Until it is mounted, a porcelain bushing has no tank cover to hold its flange set together. Four small parts do that job in the crate and are then taken off.

Radii are from the bushing's axis. An M10 bolt hangs down at 61.5 mm. The flange gasket, 4 mm thick, covers radius 38 to 54 mm, and the part must hold it up against the porcelain from below. The porcelain tail has a radius of 33 mm and must not be touched, even if the part swings a little. A small M10 nut, 14 mm across flats, is run up finger-tight from below.

The only load is that and the knocks of transport; the whole bushing weighs 5.3 kg. Quantity: 80,000 a year, at the lowest cost that works.

A flat tab with one hole is enough. It is pierced and blanked in one stroke of a compound die from 3 mm mild steel, then tumbled and zinc plated.

The toe reaches 18 mm from the bolt, to radius 43.5 mm. It therefore supports 10.5 mm of the gasket's width and stops 10.5 mm short of the porcelain tail. The plate is 20 mm wide round an 11 mm hole, so the webs beside the hole are 4.5 mm. That is one and a half times the thickness, enough for the die to pierce and blank together.

The outer end is rounded about the bolt at nearly the full width. The toe's corners have 2 mm radii, so they do not cut the rubber.

CAD program (OpenSCAD, mm):

```openscad
// Toe plate. The origin is on the bolt's axis, at the plate's underside; the toe points along -X, towards the bushing's axis.

$fn = 96;

BOLT_HOLE = 11;
TOE_L = 18;
TOE_W = 20;
TOE_T = 3;
TOE_CORNERS = [[TOE_W / 2, TOE_W / 2, 9.5], [-TOE_L, TOE_W / 2, 2], [-TOE_L, -TOE_W / 2, 2], [TOE_W / 2, -TOE_W / 2, 9.5]];

eps = 0.01;

// A rectangle around the origin, of corners [x, y, radius].
module rounded(corners) {
    hull()
        for (c = corners)
            translate([c.x - sign(c.x) * c[2], c.y - sign(c.y) * c[2]])
                circle(r = c[2]);
}

difference() {
    linear_extrude(TOE_T)
        rounded(TOE_CORNERS);
    translate([0, 0, -eps])
        cylinder(d = BOLT_HOLE, h = TOE_T + 2 * eps);
}
```
